It closes the top of a drone's lithium battery of about 6.6 kg and carries the handle by which the pack is pulled out. Datum is the middle of the case, on top of its flange. The flange measures 86 x 284 mm, from x = -44 to 42, with a tongue 74 mm wide that runs out to x = 75 over the connector. Case holes for 3.5 mm tapping screws from below lie at x = ±28, y = ±134. The circuit board's top is 7.6 mm above the flange; plugging in pushes it up at x = 62, where it is free for supports at y = ±28. The handle's screws sit at x = 14, y = ±52, and its bar is 17 mm above its feet; a gloved hand needs 30 mm. A push button needs a 12 mm hole at x = -31.5. Two turn buttons on the drone swing over the lid's ends at x = 0, 30.1 mm above the flange, and hold the pack down. A hard tug gives 200 N. Rain, and a fire rule; silicone seals the seam between lid and flange; 20,000 a year.

The lid is a shell with bosses and a recess, made 20,000 times a year: an injection moulding. PC-ABS V0 is tough enough for a tug and doesn't feed a flame.

The handle's bar gives only 17 mm. A well 14 mm deep in the lid makes it 31 mm, without a taller handle. It leaves 5.6 mm over the board, so tall components must stand beside it, where there are 19.6 mm. Rain can stand in the well, since a drain would lead into the pack.

The wall is 2.5 mm and the lid 29.7 mm high, which leaves 0.4 mm under the turn buttons. Four 7 mm bosses run from the roof to the flange and take the screws from below, in holes that end under the roof. The handle sits 14 mm off the middle, so the tug puts up to 75 N on a screw. Two pins, 4 mm at their tips, end 0.1 mm above the board and stop it from lifting when the pack is plugged in.

The sides lean 2° for the mould, and the upper edge is rounded by 3.5 mm.

The part in build123d (millimetres):

```python
"""Battery lid. z = 0 is the underside of the case's flange, 3 below the brief's datum; the lid stands on z = 3."""

import math
from build123d import *

UP, DOWN = (0, 0, 1), (0, 0, -1)
PIN_DRAFT = 0.6
PILOT = {2.9: 2.3, 3.5: 2.8}  # holes for tapping screws
BOARD_T = 1.6
CASE_WALL = 2.5
CASE_RIB_R = 0.8
LID_OUTLINE = [(-44, 142, 8), (42, 142, 8), (42, 37, 3), (75, 37, 6)]
LID_Z, LID_TOP, BMS_Z, PLUG_X = 3, 32.7, 9, 62
LID_SCREWS = [(x, y) for x in (-28, 28) for y in (-134, 134)]
HANDLE_X = 14
HANDLE_HALF = 60
BUTTON_AT = (-31.5, 0)
FINGER_WELL = (-21, 35, -42, 42, 6)
FINGER_WELL_DEPTH = 14


def corner_arcs(points, z=0):
    """Start, middle and end of the arc at each corner (x, y, radius) of a polygon."""
    spots, arcs = [Vector(p[0], p[1], z) for p in points], []
    for k, (p, b) in enumerate(zip(points, spots)):
        u, v = (spots[k - 1] - b).normalized(), (spots[(k + 1) % len(spots)] - b).normalized()
        r, half = p[2] if len(p) > 2 else 0, math.radians(u.get_angle(v)) / 2
        arcs.append((b + u * (r / math.tan(half)), b + (u + v).normalized() * (r / math.sin(half) - r), b + v * (r / math.tan(half))) if r else (b, b, b))
    return arcs


def outline(points, z=0):
    """The sketch of a polygon with corners (x, y) or (x, y, radius)."""
    arcs, edges = corner_arcs(points[::winding(points)], z), []
    for (a, m, b), following in zip(arcs, arcs[1:] + arcs[:1]):
        if (b - a).length > 1e-6:
            edges.append(Edge.make_three_point_arc(a, m, b))
        if (following[0] - b).length > 1e-6:
            edges.append(Edge.make_line(b, following[0]))
    return Face(Wire(edges))


def winding(points):
    return 1 if sum(a[0] * b[1] - a[1] * b[0] for a, b in zip(points, points[1:] + points[:1])) > 0 else -1


def inset(points, by):
    """The polygon with every side moved inward."""
    spots, turn, moved = [Vector(*p[:2]) for p in points], winding(points), []
    for k, (p, b) in enumerate(zip(points, spots)):
        u, v = (b - spots[k - 1]).normalized(), (spots[(k + 1) % len(spots)] - b).normalized()
        q = b + Vector(-u.Y - v.Y, u.X + v.X) * (turn * by / (1 + u.dot(v)))
        moved.append((q.X, q.Y, max(p[2] - math.copysign(1, u.cross(v).Z) * turn * by, 0.3) if len(p) > 2 and p[2] else 0))
    return moved


def rect(x0, x1, y0, y1, r=0):
    return [(x0, y0, r), (x1, y0, r), (x1, y1, r), (x0, y1, r)]


def both_sides(half):
    """Points and their mirror images in y, as one loop."""
    return [*half, *[(p[0], -p[1], *p[2:]) for p in half[::-1]]]


def tan(degrees):
    return math.tan(math.radians(degrees))


def slab(points, z0, z1, draft=0):
    """An outline extruded from z0 to z1, narrowing by the draft."""
    if draft:
        return Solid.make_loft([outline(points, z0).outer_wire(), outline(inset(points, abs(z1 - z0) * tan(draft)), z1).outer_wire()], ruled=True)
    return Solid.extrude(outline(points, z0), (0, 0, z1 - z0))


def spun(profile):
    """A profile of (r, z) or (r, z, radius), revolved about z."""
    return Solid.revolve(Plane.XZ * outline(profile), 360, Axis.Z)


def post(d, z0, z1, draft=0):
    return spun([(0, z0), (d / 2, z0), (d / 2 - abs(z1 - z0) * tan(draft), z1), (0, z1)])


def posts(spots, d, z0, z1, draft=0):
    return [Pos(x, y) * post(d, z0, z1, draft) for x, y in spots]


def pilots(spots, screw, z0, z1):
    """Cored holes for tapping screws, from their mouths at z0."""
    return posts(spots, PILOT[screw], z0, z1, PIN_DRAFT)


def cut(solids):
    add(solids, mode=Mode.SUBTRACT)


def eased(solid, r, toward):
    """The solid with the rim of its farthest face that way rounded."""
    return solid.fillet(r, solid.edges().group_by(Axis((0, 0, 0), toward))[-1])


def rounded_in(body, features, r, mode=Mode.ADD, where=lambda spot: True):
    """The body with features joined to it or cut from it, and the edges where they meet it rounded."""
    result = (body.fuse(*features) if mode == Mode.ADD else body.cut(*features)).solid()
    return result.fillet(r, [edge for edge in new_edges(body, *features, combined=result) if where(edge.center())])


def room_between(features, root_z, far_z, r):
    """The room that is left round features which stand on a level wall, with their roots rounded."""
    return rounded_in(slab(rect(-300, 300, -300, 300), root_z, far_z), features, r, Mode.SUBTRACT)


def lid_form(wall=0):
    return eased(slab(inset(both_sides(LID_OUTLINE), wall), LID_Z, LID_TOP - wall, 2), 3.5 - wall, UP)


def finger_well(wall=0):
    return eased(slab(inset(rect(*FINGER_WELL), -wall), LID_TOP, LID_TOP - FINGER_WELL_DEPTH - wall, 5), 3 + wall, DOWN)


def lid_body(wall=0):
    return lid_form(wall).cut(finger_well(wall))


HANDLE_FEET = both_sides([(0, HANDLE_HALF - 8)])
HANDLE_SCREWS = [(HANDLE_X, y) for _, y in HANDLE_FEET]

bosses = posts(LID_SCREWS, 7, LID_Z - 1, LID_TOP, -0.5) + posts(both_sides([(PLUG_X, 28)]), 4, BMS_Z + BOARD_T + 0.1, LID_TOP, -0.5)
with BuildPart() as lid:
    add(lid_body())
    cut(lid_form(CASE_WALL) & room_between([finger_well(CASE_WALL), *bosses], LID_TOP - CASE_WALL, 0, CASE_RIB_R))
    cut(pilots(LID_SCREWS, 3.5, LID_Z, LID_TOP - CASE_WALL) + posts(HANDLE_SCREWS, 3.9, LID_TOP - 3, LID_TOP) + posts([BUTTON_AT], 12, LID_TOP - 3, LID_TOP))

result = lid.part
```
